An oil-filled shock on a camera car needs a piston that turns shaft speed into damping.

- Barrel: aluminium, 26 mm bore.
- Shaft: 6 mm, with a shoulder on which the piston sits. An M4 end passes through it and takes a nut 7 mm across flats; there is room for a piston 3 mm thick.
- Oil: silicone, 200 cSt.
- Damping wanted: about 200 N s/m, the same both ways.
- The piston also ends the stroke, on the flat floor of the barrel, against about 30 N of spring force and the drop of a wheel.
- It must not bind when the oil is 50 °C warmer than at assembly.
- 48 a year.

Holes set the damping, so little oil may pass round the edge. Six holes of 1.5 mm give about 0.193 Pa s × 3 mm × (503 mm²)² / 0.75 mm⁴ = 196 N s/m. They are straight, so they act alike both ways.

The piston is turned from acetal rod, which slides on the aluminium bore without scoring it and softens the knock at the end of the stroke. Acetal grows more than aluminium: over 26 mm and 50 °C, by about 0.11 mm. At 25.8 mm across, the piston starts with 0.2 mm of play and keeps some when warm. With 0.1 mm all round, the gap passes only about 1% of the flow through the holes.

The holes lie on a 17 mm circle, clear of nut and shoulder, and are drilled in a jig. The 4.1 mm bore centres the piston on the shaft's end.

CAD program (CadQuery, mm):

```python
"""Piston."""

import cadquery as cq

SHOCK_BORE = 26
PISTON_T = 3
PISTON_HOLES = (17, 1.5, 6)
PISTON_PLAY = 0.2  # on the diameter: the acetal grows more than the body as the oil warms

PISTON_D = SHOCK_BORE - PISTON_PLAY

result = (
    cq.Workplane("XY")
    .circle(PISTON_D / 2)
    .circle(2.05)
    .extrude(PISTON_T)
    .cut(
        cq.Workplane("XY")
        .polarArray(PISTON_HOLES[0] / 2, 0, 360, PISTON_HOLES[2])
        .circle(PISTON_HOLES[1] / 2)
        .extrude(PISTON_T)
    )
)
```
